A robot gripper must know when its sprung pad has touched a panel. An air cylinder rises with the pad, and an inductive sensor watches for it. This part holds the sensor under a crossbar. Datum: the bar's underside, on its centre line.

- Bar: 25.4 mm wide, with two M5 screws from above, 13 mm apart along the bar, reaching about 10 mm below it.
- Hanger: the same two screws clamp the 6.35 mm plate on top of the bar from which the cylinder's rod hangs, and this part is their only nut. When it lifts the pad, the cylinder pulls down on the plate with 345 N, 48 mm from the bar's centre line.
- Cylinder: Ø36, upright, its axis 48 mm to one side of the bar's centre line. Its top edge is 56.6 mm below the bar at rest and rises by up to 50 mm.
- Sensor: M12 x 1, screwed in, range 4 mm on all metals, tip about 38 mm ahead of its lock nut.
- It must switch after 15 to 25 mm of rise.
- The gap must be adjustable.
- Knocks and vibration; 800 a year.

To switch after 19 mm of rise, the sensor must look at the cylinder 56.6 - 19 = 38 mm below the bar. That sets the main dimension, and the rest is a plain block.

It is sawn from 25.4 x 19.05 mm 6061-T6 bar, 50 mm long, then drilled and tapped. The M12 x 1 thread goes right through at 38 mm, with 6 mm of metal left below it. Turning the sensor sets the gap, nominally 2 mm, half of its range.

Two M5 threads, 12 mm deep, take the screws from above and keep the block from turning. They also hold the cylinder's hanger, which pries over the bar's edge, 12.7 mm from the screws: 345 x (48 - 12.7) / 12.7 = 960 N, or 480 N a screw. Nearly 10 mm of engaged thread in 6061-T6 bears that many times over, but the block must not be taken off while the cylinder is under pressure. A bent sheet bracket would weigh less, but it would need a nut on each side of the sensor and would shake more.

The model, in CadQuery:

```python
"""Sensor bracket."""

import math
import cadquery as cq

PITCH = {3: 0.5, 4: 0.7, 5: 0.8, 6: 1, 8: 1.25, 10: 1.5, 12: 1.75, 16: 2}
TAP_DRILL = {3: 2.5, 4: 3.3, 5: 4.2, 6: 5, 8: 6.8, 10: 8.5, 12: 10.2, 16: 14}
CROSS_BAR = (25.4, 306, 19.05)
LIFT_PLATE = (32, 6.35)
SENSOR_BRACKET = (25.4, 19.05, 50)
SENSOR_THREAD = 12
SENSOR_Z = -38
BRACKET_SCREWS = [(-6.5, 0, 0), (6.5, 0, 0)]
SCREW_SIZE = 5
SCREW_LENGTH = 35
SCREW_GRIP = CROSS_BAR[2] + LIFT_PLATE[1]


def tap(size, thread):
    """Tapped holes: blind ones are drilled three pitches deeper than their thread."""
    r, core = size / 2, TAP_DRILL[size]
    depth = thread + 3 * PITCH[size]
    return (
        cq.Workplane("XZ")
        .polyline([(0, 0), (r, 0), (r, -thread), (core / 2, -thread), (core / 2, -depth), (0, -depth - 0.3 * core)])
        .close()
        .revolve(360, (0, 0, 0), (0, 1, 0))
    )


bracket = cq.Workplane("XY", origin=(0, 0, -SENSOR_BRACKET[2])).box(*SENSOR_BRACKET, centered=(True, True, False))

screw_hole = tap(SCREW_SIZE, math.ceil(SCREW_LENGTH - SCREW_GRIP + 2 * PITCH[SCREW_SIZE]))
for point in BRACKET_SCREWS:
    bracket = bracket.cut(screw_hole.translate(point))

sensor_hole = (
    cq.Workplane("XZ", origin=(0, 0, SENSOR_Z))
    .circle(SENSOR_THREAD / 2)
    .extrude(SENSOR_BRACKET[1], both=True)
)

result = bracket.cut(sensor_hole)
```
